A floor sweeping robot has a side brush at its front left corner. This part carries the brush's gear motor. The datum is the point where the brush axis meets the motor's mounting face.

- The axis leans 7° from upright, its top away from the hanger.
- The motor sits above the face. It has a 22 mm boss on the axis, 2 mm high, and M4 threads 14 and 50 mm toward the hanger, 14 mm to each side.
- The hanger's upright face is 46 mm wide and 122.4 mm from the datum. It has M6 threads 42 and 78 mm above the datum.
- The brush must be able to go down 20 mm as it wears.
- The turning hub begins 16 mm below the face.
- A jam gives 6 N m at 134 mm radius, with the bristle tips 132 mm below the datum.
- Wet floors and detergent.
- 200 a year.

The motor has to hang at a fixed lean from an upright face and move down as the bristles wear. One bent strip does both. I laser-cut it from 4.76 mm S235, 46 mm wide like the hanger, and bend it once to 97°, which sets the 7° lean without shims. Zinc plating protects it from detergent.

Two upright slots, 6.6 mm wide with 20 mm between their end centres, take the M6 screws. The screws start at the lower ends, so the arm can slide down the full 20 mm.

The foot has a 22.4 mm hole for the boss and four 4.5 mm holes. Its end is rounded about the brush axis.

A jam pushes the tips sideways with 6 / 0.134 = 45 N, which twists the foot with 45 × 0.132 = 5.9 N m. Across the rear screw holes 37 mm of width remains, and the shear stress is 3 × 5,900 / (37 × 4.76²) = 21 MPa.

The model, in CadQuery:

```python
"""Left brush arm."""

import math
import cadquery as cq


def tan(degrees):
    return math.tan(math.radians(degrees))


def cos(degrees):
    return math.cos(math.radians(degrees))


T48 = 4.76


def grid(x, y, at=(0, 0)):
    return [(at[0] + a * x / 2, at[1] + b * y / 2) for a in (1, -1) for b in (1, -1)]


BRUSH_TILT = {"left": 7, "right": 5}
BRUSH_WEB, BRUSH_ARM_W = 120, 46
BRUSH_SCREWS, BRUSH_TAKE_UP = (42, 78), 20
GEARBOX_HOLES = grid(36, 28, (-32, 0))
BEND_R = 5  # inside the bend
tilt = BRUSH_TILT["left"]

top, drop = BRUSH_SCREWS[1] + BRUSH_TAKE_UP + 12, T48 / 2 / cos(tilt)
foot = cq.Plane(origin=(0, 0, 0), xDir=(1, 0, -tan(tilt)), normal=(tan(tilt), 0, 1))

# The bent strip: an upright web and a tilted foot
back, front = -BRUSH_WEB - T48 / 2, -BRUSH_WEB + T48 / 2
heel = (back, -back * tan(tilt) - 2 * drop)
crook = (front, -front * tan(tilt))
arm = (
    cq.Workplane("XZ")
    .polyline([
        (back, top),
        heel,
        (30, -30 * tan(tilt) - 2 * drop),
        (30, -30 * tan(tilt)),
        crook,
        (front, top),
    ])
    .close()
    .extrude(BRUSH_ARM_W / 2, both=True)
)
arm = arm.edges(cq.selectors.NearestToPointSelector((crook[0], 0, crook[1]))).fillet(BEND_R)
arm = arm.edges(cq.selectors.NearestToPointSelector((heel[0], 0, heel[1]))).fillet(BEND_R + T48)

# Take-up slots in the web
slots = (
    cq.Workplane("YZ", origin=(-BRUSH_WEB, 0, 0))
    .pushPoints([(0, z + BRUSH_TAKE_UP / 2) for z in BRUSH_SCREWS])
    .slot2D(BRUSH_TAKE_UP + 6.6, 6.6, 90)
    .extrude(T48, both=True)
)

# Round end of the foot
end = (
    cq.Workplane(foot)
    .center(20, 0)
    .rect(40, 60)
    .extrude(10, both=True)
    .cut(cq.Workplane(foot).circle((BRUSH_ARM_W + 0.2) / 2).extrude(10, both=True))
)

# Shaft and gearbox holes in the foot
holes = (
    cq.Workplane(foot)
    .circle(22.4 / 2)
    .pushPoints(GEARBOX_HOLES)
    .circle(4.5 / 2)
    .extrude(10, both=True)
)

result = arm.cut(slots).cut(end).cut(holes)
```
